Where the ceramic body of a 12 kV vacuum switch is brazed to its end, the metal edge is thin and sharp. This part screens that edge from the electric field. We need 40,000 a year.

Distances are from the end plate's inner face, on which the part is brazed at 800 °C (at the moving end at 870 °C, before the ring goes on):
- A ring of 101.8 mm bore stands on the plate round the part, and the two should centre each other. The ring grows by only 10e-6 per K.
- The ceramic, 98 mm in bore, begins at 10.1 mm. Keep clear of it.
- A floating shield, 88 mm across with a rim rounded to 3 mm, ends at 39 mm. At 75 kV impulse it differs from this part by about half; keep at least 10 mm away.
- A moving cup, 57 mm across, comes through the middle and needs 5 mm all round.
- No sharp edge may face the floating shield.

The screen must reach well past the ceramic's end at 10.1 mm and stop 10 mm short of the floating shield. A height of 26 mm covers the first 16 mm of ceramic and leaves a 13 mm gap, or 37.5 / 13 = 2.9 kV/mm on average.

I draw it from 0.8 mm 304L, then electropolish and nickel plate it. The wall is 90 mm across, 4 mm clear of the ceramic. Its end rolls over a 3.2 mm radius and then sinks to a flat land, so that the pierced edge lies about 3 mm below the crest, hidden from the field. The 73 mm hole leaves the moving cup 8 mm all round.

The foot turns outward to 101.0 mm. In the furnace steel outgrows the ring by 101 x 9e-6 x 780 = 0.7 mm, so 0.8 mm of play centres the two cold without bursting the ring hot.

The model, in build123d:

```python
"""End shield. It screens the brazed edge of the ceramic; the foot centres in the seal ring, the curled lip hides its cut edge."""

from build123d import *

SEAL_D = 103
SEAL_T = 0.6
SEAL_BORE = SEAL_D - 2 * SEAL_T
FURNACE_GAP = 0.8  # the end shield's foot outgrows the seal ring by 0.7 at brazing heat
END_SHIELD_D, END_SHIELD_T, END_SHIELD_H = 90, 0.8, 26
LIP_R, LIP_CURL, LIP_BORE = 3.2, 150, 73

half = END_SHIELD_T / 2
wall, bend, top = END_SHIELD_D / 2 - half, LIP_R - half, END_SHIELD_H - LIP_R
with BuildPart() as shield:
    with BuildSketch(Plane.XZ):
        with BuildLine():
            FilletPolyline(((SEAL_BORE - FURNACE_GAP) / 2, half), (wall, half), (wall, top), radius=bend)
            lip = CenterArc((wall - bend, top), bend, 0, LIP_CURL)
            land = JernArc(lip @ 1, lip % 1, bend, 90 - LIP_CURL) @ 1
            Line(land, (LIP_BORE / 2, land.Y))
        trace(line_width=END_SHIELD_T)
    revolve(axis=Axis.Z)

result = shield.part
```
